Four fingers of a hand prosthesis each need a small link that ties a moving pin to the knuckle, so that the fingertip curls in step. 600 a year.

Datum: the knuckle pin, 2.5 mm.
- The second pin, 2 mm, stays 12 mm away. Play matters: it lets a loaded fist sag.
- The link runs in slots 1.3 mm wide in both neighbouring finger parts. Round the knuckle pin there is 2.6 mm of radius for it.
- It also holds one end of a light spring of about 2 N, made of 0.4 mm wire. The spring pulls forward along the finger, 58 to 68 degrees from the link's line, toward the back. It needs an arm of at least 3 mm about the knuckle.
- Greatest pull between the pins: 200 N.
- One design must serve all four fingers, for 100,000 grips.

At 200 N in a 1.3 mm slot, only metal will do. I cut the link from hard 301 strip, 0.91 mm thick, by laser, drill the two pin holes in a jig and tumble the edges.

Both ends have 2.4 mm radius, which fits the room round the knuckle. The weakest section is beside the larger hole: (4.8 - 2.55) x 0.91 = 2.05 mm², so 200 N gives 98 MPa. The smaller pin bears with 200 / (2 x 0.91) = 110 MPa. Both are low for this strip. The holes are only 0.05 mm over their pins, to keep the fist from sagging.

The spring hooks into a 1.2 mm hole in an ear on one side, 6.3 mm from the knuckle and 25 degrees off the link's line. From there its pull has an arm of 3.4 to 4.3 mm, depending on the finger, so one shape serves all four.

The part in CadQuery (millimetres):

```python
"""Cross link."""

import math
import cadquery as cq

PIN = 2
KNUCKLE_PIN = 2.5
SNUG = 0.05  # play of each pin in its hole, on the diameter; more would let a loaded fist sag
CROSS_LINK = 12
CROSS_THICK = 0.91
CROSS_R = 2.4
HOOK_R = 6.3
HOOK_ANGLE = 25
HOOK_HOLE = 1.2


def polar(centre, radius, angle):
    return (centre[0] + radius * math.cos(math.radians(angle)), centre[1] + radius * math.sin(math.radians(angle)))


ear = polar((0, 0), HOOK_R, HOOK_ANGLE)
foot = (ear[0], 0)
spread = math.degrees(math.acos((2.2 - 1.5) / ear[1]))

link = (
    cq.Workplane("XY")
    .center(CROSS_LINK / 2, 0)
    .slot2D(CROSS_LINK + 2 * CROSS_R, 2 * CROSS_R)
    .extrude(CROSS_THICK)
)

# The ear tapers from the link to a round end
lug = (
    cq.Workplane("XY")
    .moveTo(*polar(foot, 2.2, 90 - spread))
    .lineTo(*polar(ear, 1.5, 90 - spread))
    .threePointArc(polar(ear, 1.5, 90), polar(ear, 1.5, 90 + spread))
    .lineTo(*polar(foot, 2.2, 90 + spread))
    .close()
    .extrude(CROSS_THICK)
)

result = (
    link.union(lug)
    .faces(">Z")
    .workplane(origin=(0, 0, 0))
    .pushPoints([(0, 0)])
    .hole(KNUCKLE_PIN + SNUG)
    .pushPoints([(CROSS_LINK, 0)])
    .hole(PIN + SNUG)
    .pushPoints([ear])
    .hole(HOOK_HOLE)
)
```
